Design the piece through which an air cylinder's rod pulls a carriage plate upwards. The plate runs on its own guides, so the rod may stand up to 0.5 mm out of line with its hole in any direction and must not be forced. The rod's flat end, 16 mm across with an M8 thread 15 mm deep, rests on the plate's top face. Below it the plate has a 12 mm hole, 5 mm long, which opens into a recess 17 mm across and 7 mm deep. Nothing may stick out of that recess. The pull is 528 N, reversing every cycle, and 60 pieces a year are needed.

The rod can push with its end face, so only the pull needs a part. A flanged sleeve is clamped against the rod by an M8 screw and hooks under the plate's 5 mm web. Its 10.6 mm neck in the 12 mm hole and its 15.6 mm flange in the 17 mm recess both leave the sleeve 0.7 mm of float. The rod needs 0.5 mm of it, and the rest allows for a sleeve that is clamped out of true with the rod's axis.

The length decides whether it floats at all. At 7.1 mm, the 2 mm flange stays 0.1 mm clear of the web, so the screw clamps sleeve to rod and never grips the plate. End and flange face are therefore turned in one chucking. A button head of 4.4 mm still fits inside the recess.

The flange bears on 78 mm², or 7 MPa. The clamp is harsher: at 10 N m the screw pulls about 6 kN, which puts some 230 MPa on the narrow chamfered end. That is too near the yield of common aluminium, so it is C45, blackened.

Only the screw centres the sleeve on the rod. In the usual 8.5 mm bore the sleeve could sit 0.25 mm aside, and with just 0.5 mm of float that would leave the rod only 0.25 mm on one side. The bore is therefore 8.1 mm, where the screw's play takes at most 0.2 mm of the 0.7 mm and the rod keeps its 0.5 mm. A 0.6 mm chamfer makes room for the fillet under the screw's head, which so close a bore would otherwise foul.

CAD program (CadQuery, mm):

```python
"""Floating sleeve. Clamped to the rod's end, it lifts the plate by its flange and lets it float sideways."""

import cadquery as cq

SLEEVE_BORE, HEAD_RELIEF = 8.1, 0.6  # close on the M8 screw, which centres it; clears the fillet under the head
LEAD_IN = 0.3
SLEEVE_D, SLEEVE_FLANGE_D, SLEEVE_FLANGE_T, JOINT_WEB = 10.6, 15.6, 2, 5  # floating rod joint
JOINT_END_PLAY = 0.1
SLEEVE_L = SLEEVE_FLANGE_T + JOINT_WEB + JOINT_END_PLAY

sleeve = (
    cq.Workplane("XY")
    .circle(SLEEVE_FLANGE_D / 2)
    .extrude(SLEEVE_FLANGE_T)
    .union(cq.Workplane("XY").circle(SLEEVE_D / 2).extrude(SLEEVE_L))
    .faces(">Z")
    .edges()
    .chamfer(LEAD_IN)
    .faces("<Z")
    .workplane(origin=(0, 0, 0))  # from below, where the screw's head sits
    .cskHole(SLEEVE_BORE, SLEEVE_BORE + 2 * HEAD_RELIEF, 90)
)

result = sleeve
```
